- This shell closes a toy puppy's left hind paw on the side toward the other leg, and holds the wheel's motor.
- Measure from the hub's centre on the paw's mid plane: x forward, y up, z toward the other leg; mm.
- The outer half, with the gears, meets it at z = 0. It can take screws. Its Ø4.8 post passes through the ankle's hole and ends at z = 7.
- Motor: a flattened can 12 x 10, its axis at (-17.5, 22.5), its wide side pointing 50° below forward. The can ends at z = 10.6 and a Ø5 bearing at z = 11.8. Two leads leave at a flat side.
- Axle: Ø2.5 at (0, -4), ending at z = 20; wheel Ø32 x 8.
- Ankle: 14 thick, centred on z = 0, with a Ø5.15 hole at (6, 19).
- Claws: block 23 x 10.4 at (30.2, 3.6), pointing 32° down. Behind the paw's wall an ear stands out 1.1 on each side and keeps it in.
- Hub cap: recess Ø24.1 x 1.3, seated at z = 24.
- Children see the outer side most. 100,000 a year.

Since the outer side is the one on show, all screws go in from here. Three wells, 5 mm wide, sink the heads: one at the toe, one at the heel, and one at (6, 19) that stops at z = 7, where it meets the end of the outer half's post. The screw pulls these two together. The ankle is as thick as the post is long, so it is held between the halves, but not surely clamped.

The motor comes with the other half's gears, so this shell only has to slip over its back end. A tower with a pocket of 12.3 x 10.3 mm surrounds the can from z = 6 and keeps it from turning. The pocket ends at two ribs at z = 11.9, which leaves 0.1 mm behind the bearing. A slot in its side lets the leads out.

The shell is moulded in ABS, 2 mm thick, and drawn along z. Its edge has a rebate for a lip on the outer half. The axle's end runs in a plain 2.7 mm bore, and a low ring of 24 mm centres the hub cap.

Round the motor a filled tower would be too thick to mould well. Behind the pocket would stand 3.6 mm of ABS, 4.8 under the buckle and 5.7 at its bars, and between the pocket and the heel's wall the filling would make it about 4 mm. This would leave sink marks and lengthen the cycle. So the pocket's end is cored out to z = 13.5, and under the buckle, from 2 mm inside its edge, on to z = 14.7, which leaves 2 mm there and 2.9 at the middle of the narrow bars. The buckle's rim stays 3.2 mm thick, and so does its front corner, where the tower's wall stands under it; at the bars' ends, which reach 1.2 mm over the rim, it is 4.1 mm. A slight sink may show at all these places, on the side toward the other leg. The pocket's heel side is cored out to the 2 mm wall. Only two ribs 1 mm thick stand in these hollows and end at the pocket's faces: they hold the can's flat side, and both pass behind the bearing.

The part in build123d (millimetres):

```python
"""Rear paw inner left."""

import math
from functools import cache
from build123d import *

SHOULDER = (34.5, 86)
REAR_HUB, FRONT_HUB = (-59.5, 20), (43, 20)
WALL, DRAFT, RIB_DRAFT, PLAY = 2, 1.5, 0.6, 0.15
LIP_W, LIP_H = 0.92, 1.2  # lapped seams
BOSS_D, PILOT_D, CLEAR_D, WELL_D, WELL_WALL, WELL_FLOOR = 4.8, 1.8, 2.5, 5, 1.2, 1.6  # for 2.3 mm thread-forming screws
DRUM_LINK = (0, -13)
PAW_HALF, PAW_EDGE = 15.5, 3.5
BARREL_R = 18.8
CONE_R = 15.8
CONE_END = 24
HUB_SPIGOT_D = 24
REAR_PAW = [(23, 1.5, 5), (29, 11, 5), (15, 21, 5), (6.5, 44, -18), (-17.5, 38.5, 4.5), (-23, 26, 5), (-21.5, 21.5, 5), (-6, 3, 8)]
FRONT_PAW = [(21, -4.5, 6), (28.5, 6.5, 6), (0, 25, 11), (-13.5, 15, 5), (-4, 0, 8)]
REAR_CLAWS, FRONT_CLAWS = (30.2, 3.6, -32.3), (29.7, -2.4, -34.3)  # where they leave the toe, and their slant
CLAW_W = 23
CLAW_H = 10.4
REAR_PAW_SCREWS, FRONT_PAW_SCREWS = [(22.9, 8.2), (-19.8, 34)], [(24, 7.3)]
LINK_HALF, FORELEG_W, WRIST = 7, 20, (-0.3, 26.5)
TOE_CHEEK = [(23.5, 1.8, 2.6), (28.4, 10.4, 2.6), (17, 17, 1.6)]
ANKLE_LINK = [(6, 19, 4.6), (17, 31, 3), (6.5, 44, 5), (-6, 35, 3)]
FRONT_WHEEL = (20, 16)
REAR_WHEEL = (16, 8)
AXLE_D = 2.5
AXLE_L = 40
MODULE = 0.5
PINION = 10
PIN_D = 2
WHEEL_TEETH = (25, 28, 28, 30)
PAW_MOTOR_AT, PAW_MOTOR, PAW_IDLER = (-17.5, 22.5), (12, 10, 15), (-6.5, 10.3)
PLATE_Z, PLATE_T, PLATE_SCREWS = 4.4, 1.4, [(-12.2, 29.9), (14, 9)]
PAW_PIN_L, PAW_PIN_Z, PIN_PRESS = 10, 3.3, 0.03  # the first pin begins at PAW_PIN_Z; each is shut in between two blind holes
GEAR_Z, GEAR_FACE, GEAR_STEP, GEAR_PLAY = 5.9, 2, 2.3, 0.15


def polar(r, angle, about=(0, 0)):
    return (about[0] + r * math.cos(math.radians(angle)), about[1] + r * math.sin(math.radians(angle)))


def heading(a, b):
    return math.degrees(math.atan2(b[1] - a[1], b[0] - a[0]))


def slope(angle):
    return math.tan(math.radians(angle))


def between(a, to_a, b, to_b):
    """The point so far from a and from b, to the left of the way from a to b."""
    span = math.dist(a, b)
    return polar(to_a, heading(a, b) + math.degrees(math.acos((to_a**2 + span**2 - to_b**2) / (2 * to_a * span))), a)


def outline(circles, inset=0):
    """The face within a band that is laid anticlockwise round the circles."""
    if len(circles) == 1:
        return Face(Wire.make_circle(circles[0][2] - inset, Plane(origin=(*circles[0][:2], 0))))
    pairs = list(zip(circles, [*circles[1:], circles[0]]))
    normals = [heading(a, b) - math.degrees(math.acos((a[2] - b[2]) / math.dist(a[:2], b[:2]))) for a, b in pairs]
    edges = []
    for (a, b), before, after in zip(pairs, [normals[-1], *normals], normals):
        sweep = (after - before) % 360 - 360 * (a[2] < 0)
        edges.append(Edge.make_three_point_arc(*(polar(a[2] - inset, before + sweep * k, a) for k in (0, 0.5, 1))))
        edges.append(Edge.make_line(polar(a[2] - inset, after, a), polar(b[2] - inset, after, b)))
    return Face(Wire(edges))


def oblong(length, width, r, at=(0, 0)):
    return [(at[0] + i * (length / 2 - r), at[1] + j * (width / 2 - r), r) for i, j in ((1, -1), (1, 1), (-1, 1), (-1, -1))]


def box_corners(x0, x1, y0, y1):
    return [(x0, y0), (x1, y0), (x1, y1), (x0, y1)]


def slab(circles, top, edge=0, inset=0, bottom=0, draft=DRAFT):
    """A drafted body on an outline, its top edge rounded; with inset, the same body so far under its skin."""
    with BuildPart() as body:
        extrude(Pos(0, 0, bottom) * outline(circles, inset), top - inset - bottom, dir=(0, 0, 1), taper=draft)
        if edge - inset > 0.2:
            fillet(body.faces().sort_by(Axis.Z)[-1].edges(), edge - inset)
    return body.part


def turned(points, arc=360):
    """A body of revolution about z from its half section (r, z); a third number rounds that corner."""
    with BuildPart() as body:
        with BuildSketch(Plane.XZ) as section:
            with BuildLine():
                Polyline(*(p[:2] for p in points), close=True)
            make_face()
            for p in points:
                if len(p) > 2 and p[2] > 0.2:
                    fillet(section.vertices().sort_by_distance((p[0], p[1], 0))[0], p[2])
        revolve(axis=Axis.Z, revolution_arc=arc)
    return body.part


def brick(x0, x1, y0, y1, z0, z1):
    return Solid.make_box(x1 - x0, y1 - y0, z1 - z0, Plane(origin=(x0, y0, z0)))


def rod(at, d, z0, z1, draft=0):
    """Round, of diameter d at z0; draft widens it toward z1."""
    plane, length = Plane(origin=(*at[:2], z0), x_dir=(1, 0, 0), z_dir=(0, 0, z1 - z0)), abs(z1 - z0)
    return Solid.make_cone(d / 2, d / 2 + length * slope(draft), length, plane) if draft else Solid.make_cylinder(d / 2, length, plane)


def prism(points, z0, z1, draft=0):
    """On an anticlockwise polygon at z0; draft widens it toward z1."""
    grow, far = abs(z1 - z0) * slope(draft), []
    for a, b, c in zip([points[-1], *points], points, [*points[1:], points[0]]):
        turn = (heading(b, c) - heading(a, b) + 180) % 360 - 180
        far.append(polar(grow / math.cos(math.radians(turn / 2)), heading(a, b) - 90 + turn / 2, b))
    near, far = [(*p, z0) for p in points], [(*p, z1) for p in far]
    sides = [(near[k - 1], near[k], far[k], far[k - 1]) for k in range(len(near))]
    return Solid(Shell([Face(Wire.make_polygon(corners)) for corners in (near, far, *sides)])).fix()


def rib(x0, x1, y0, y1, tip, root):
    return prism(box_corners(x0, x1, y0, y1), tip, root, RIB_DRAFT)


def notch(x0, x1, y0, y1, depth):
    """An opening from the seam into a half shell."""
    return prism(box_corners(x0, x1, y0, y1), depth, -2, RIB_DRAFT)


def boss(at, tip, root):
    return rod(at, BOSS_D, tip, root, RIB_DRAFT)


def pilot(at, mouth, floor):
    return rod(at, PILOT_D + 0.04, mouth, floor, -0.52)


def well_wall(at, tip, root):
    return rod(at, WELL_D + 2 * WELL_WALL, tip, root, RIB_DRAFT)


def well(at, tip, root):
    """The counterbore and the hole that a screw goes in by."""
    way = math.copysign(1, root - tip)
    return rod(at, WELL_D, tip + way * WELL_FLOOR, root, RIB_DRAFT) + rod(at, CLEAR_D, tip - way * 0.01, tip + way * (WELL_FLOOR + 0.1))


def seam_face(room, grow=0):
    """The outline of a half shell's room at the seam."""
    rim = room.faces().filter_by(Plane.XY).sort_by(Axis.Z)[0].outer_wire()
    edges = (rim.offset_2d(grow) if grow else rim).edges()
    return Face(Wire([Edge.make_spline([edge @ (k / 12) for k in range(13)]) if edge.geom_type == GeomType.OFFSET else edge for edge in edges]))


def lip(room, *openings):
    """The inner half of the wall, standing over the seam; it stops short of the openings."""
    ring = Solid.extrude((seam_face(room, LIP_W) - seam_face(room)).face(), (0, 0, -LIP_H))
    boxes = [opening.bounding_box() for opening in openings]
    return ring.cut(*(brick(b.min.X - 0.2, b.max.X + 0.2, b.min.Y - 0.2, b.max.Y + 0.2, -2, 1) for b in boxes)) if boxes else ring


def rebate(room):
    return Solid.extrude((seam_face(room, LIP_W + 0.1) - seam_face(room, -0.7)).face(), (0, 0, LIP_H + PLAY))


def lapped(room, outer, screws):
    """The lip of an outer half or the rebate of an inner one; both spare the screws that stand in the wall."""
    posts = [rod(at, WELL_D + 2 * WELL_WALL + (1 if outer else 0.4), -2, 2) for at in screws]
    ring = lip(room) if outer else rebate(room)
    return ring.cut(*posts) if posts else ring


def centres(teeth):
    return (teeth + PINION) * MODULE / 2


def link_slot(circles):
    return slab([(x, y, r + PLAY) for x, y, r in circles], LINK_HALF + PLAY, bottom=-2, draft=RIB_DRAFT)


def screw_posts(screws, link, cover, root):
    """Bosses in an outer half, or the walls of the wells in an inner one; the link's post stops short by half the link's thickness."""
    if cover:
        return [*(well_wall(at, 0, root) for at in screws), well_wall(link, LINK_HALF, root)]
    return [*(boss(at, 0, root) for at in screws), rod(link, BOSS_D + 2, LINK_HALF, root, RIB_DRAFT)]


def link_post(link):
    return rod(link, BOSS_D, -LINK_HALF, LINK_HALF + 1, RIB_DRAFT)


def screw_holes(screws, link, cover, floor):
    if cover:
        return [*(well(at, 0, 30) for at in screws), well(link, LINK_HALF, 30)]
    return [*(pilot(at, 0, floor) for at in screws), pilot(link, -LINK_HALF, min(floor, 11))]


WRIST_AT = (FRONT_HUB[0] + WRIST[0], FRONT_HUB[1] + WRIST[1])
FORELEG_SLANT = heading(SHOULDER, WRIST_AT) + 90
FORELEG_L = math.dist(SHOULDER, WRIST_AT)
FORELEG = oblong(FORELEG_W, FORELEG_L + DRUM_LINK[1] + 9.4, 2, (0, (DRUM_LINK[1] - FORELEG_L) / 2))  # hanging from the shoulder
FORELEG_IN_PAW = Pos(SHOULDER[0] - FRONT_HUB[0], SHOULDER[1] - FRONT_HUB[1]) * Rot(0, 0, FORELEG_SLANT)
REAR_AXLE = (0, REAR_WHEEL[0] - REAR_HUB[1])
PAW_PINS = [between(PAW_MOTOR_AT, centres(WHEEL_TEETH[0]), PAW_IDLER, centres(WHEEL_TEETH[1])), PAW_IDLER, between(PAW_IDLER, centres(WHEEL_TEETH[2]), REAR_AXLE, centres(WHEEL_TEETH[3]))]
PAW_PIN_FEET = [PAW_PIN_Z + k * GEAR_STEP for k in range(3)]
PAW_MOTOR_TURN = 50


@cache
def paw_skin(rear, inset=0):
    """Half a paw, about the centre of its hub cap: the shoe and the barrel round the wheel."""
    with BuildPart() as skin:
        add(slab(REAR_PAW if rear else FRONT_PAW, PAW_HALF, PAW_EDGE, inset))
        add(Rot(0, 0, -90) * turned([(0, 0), (BARREL_R - inset, 0), (BARREL_R - 0.4 - inset, PAW_HALF - 1.8, 8), (CONE_R - inset * 0.75, CONE_END - inset, 1 - inset), (0, CONE_END - inset)]))
        if rear:
            add(slab(oblong(13, 9, 2.4, (-28, 29)), 5.8, 1.2, inset))  # heel tab
    return skin.part


def claw_place(rear):
    x, y, slant = REAR_CLAWS if rear else FRONT_CLAWS
    return Pos(x, y) * Rot(0, 0, slant)


def paw_openings(rear):
    """Where the tyre, the claws and the link pass through a paw."""
    radius, width = REAR_WHEEL if rear else FRONT_WHEEL
    sole = prism([(-22, -25), (18.6, -25), (18.6, -4.2), (15.5, -1.4), (-22, -2.6)], width / 2 + 0.8, -2, RIB_DRAFT)
    tyre = sole if rear else rod((0, 0), 2 * radius + 1.8, width / 2 + 0.8, -2, 1)
    claws = claw_place(rear) * notch(-WALL - 1.45, 6, -CLAW_H / 2 - 0.1, CLAW_H / 2 + 0.1, CLAW_W / 2 + 0.1)
    ankle = link_slot(ANKLE_LINK) + prism([(-10.9, 33.1), (-3, 24.3), (0, 28), (-7, 35.8)], LINK_HALF + PLAY, -2, RIB_DRAFT)
    return [tyre, claws, ankle if rear else FORELEG_IN_PAW * link_slot(FORELEG)]


def buckle_place():
    return Pos(-15, 24) * Rot(0, 0, -25)


def paw_trim(rear):
    """The raised details: a buckle on the heel and a cheek beside the claws; a ridge, a strap and a wrist pin on the front paw."""
    if rear:
        buckle = buckle_place()
        return [buckle * slab(oblong(13, 8, 1.8), PAW_HALF + 1.2, 0.7, bottom=PAW_HALF - 3, draft=3), *(buckle * slab([(x, -2.4, 0.8), (x, 2.4, 0.8)], PAW_HALF + 2.1, 0.5, bottom=PAW_HALF, draft=2) for x in (-3.6, -1.2)), slab(TOE_CHEEK, PAW_HALF + 1.4, 1, bottom=PAW_HALF - 3, draft=3)]
    instep = Pos(*FRONT_PAW[1][:2]) * Rot(0, 0, -41.4)
    return [instep * slab(oblong(23, 5, 1.8, (-11, 5.4)), 7.6, 1), instep * slab(oblong(8, 9.5, 1.8, (-14, 2.9)), PAW_HALF + 1.3, 1.3), slab([(WRIST[0], WRIST[1] - 2, 2.7)], PAW_HALF + 2, 1, bottom=PAW_HALF - 1, draft=4)]


def paw_screws(rear):
    return (REAR_PAW_SCREWS, ANKLE_LINK[0][:2]) if rear else (FRONT_PAW_SCREWS, WRIST)


@cache
def paw_half(rear, outer):
    room, axle, (screws, link_at) = paw_skin(rear, WALL), REAR_AXLE if rear else (0, 0), paw_screws(rear)
    motor = Pos(*PAW_MOTOR_AT) * Rot(0, 0, -PAW_MOTOR_TURN)
    # Bearing of the axle, screw posts, the claws' backing, and the wheel drive's pin bosses and motor cradle
    posts = [rod(axle, 5.4, AXLE_L / 2 - 2.7, 25, RIB_DRAFT), *screw_posts(screws, link_at, not outer, 20), claw_place(rear) * rib(-WALL - 5, -WALL - 1.5, -0.7, 0.7, CLAW_W / 2 - 1.3, 16)]
    if rear and outer:
        posts += [rod(at, 4, GEAR_Z + GEAR_FACE + (k + 1) * GEAR_STEP + GEAR_PLAY, 25, RIB_DRAFT) for k, at in enumerate(PAW_PINS)]
        posts += [boss(at, PLATE_Z + PLATE_T, 20) for at in PLATE_SCREWS]
    space = room
    if rear and not outer:
        # The motor's tower is hollow to the wall behind it and at the heel, and deeper under the buckle; two ribs hold the can there and pass behind its bearing
        tower = slab(oblong(PAW_MOTOR[0] + 2.6, PAW_MOTOR[1] + 2.6, 4), 15, bottom=6, draft=-RIB_DRAFT) + rib(-5.5, 5.5, -9, -5.5, 6.2, 15)
        hollows = [slab(oblong(*PAW_MOTOR[:2], 3), 16, bottom=5, draft=RIB_DRAFT), notch(-5, 4.3, -12, 0, 17)]
        posts += [motor * tower.cut(*hollows), *(motor * rib(x - 0.45, x + 0.45, -9, 5.5, 6.2, 15) for x in (-1.8, 1.8))]
        space = room + buckle_place() * slab(oblong(9, 4, 1), PAW_HALF + 1.2 - WALL, bottom=12, draft=RIB_DRAFT)
    with BuildPart() as paw:
        add(paw_skin(rear))
        add(paw_trim(rear)[: None if outer else -1])
        add(rod((0, 0), HUB_SPIGOT_D, CONE_END, CONE_END + 1.2) - rod((0, 0), HUB_SPIGOT_D - 2.4, CONE_END, CONE_END + 2))
        add(space.cut(*posts), mode=Mode.SUBTRACT)
        add(lapped(room, outer, screws[1:]), mode=Mode.ADD if outer else Mode.SUBTRACT)
        tyre, claws, slot = paw_openings(rear)
        add([tyre, claws], mode=Mode.SUBTRACT)
        add(slot - rod(link_at, 8, LINK_HALF, 9), mode=Mode.SUBTRACT)
        add(claw_place(rear) * notch(-WALL - 1.45, -WALL, -CLAW_H / 2 + 1, CLAW_H / 2 - 1, CLAW_W / 2 + 1.2), mode=Mode.SUBTRACT)
        add(rod(axle, AXLE_D + 0.2, 16, AXLE_L / 2 + 0.2), mode=Mode.SUBTRACT)
        if outer:
            add(link_post(link_at))
        add(screw_holes(screws, link_at, not outer, 13), mode=Mode.SUBTRACT)
        if rear and outer:
            add([rod(at, PIN_D - PIN_PRESS, foot + PAW_PIN_L, foot + PAW_PIN_L - 3) for at, foot in zip(PAW_PINS, PAW_PIN_FEET)], mode=Mode.SUBTRACT)
            add([pilot(at, PLATE_Z + PLATE_T, 13) for at in PLATE_SCREWS], mode=Mode.SUBTRACT)
        if rear and not outer:
            add(motor * slab(oblong(PAW_MOTOR[0] + 0.3, PAW_MOTOR[1] + 0.3, 3), PAW_MOTOR[2] - PLATE_Z + 1.3, bottom=5, draft=RIB_DRAFT), mode=Mode.SUBTRACT)
            add(motor * notch(-1.5, 1.5, 4, 7.5, PAW_MOTOR[2] - PLATE_Z + 1.3), mode=Mode.SUBTRACT)
    return paw.part


result = paw_half(True, False)
```
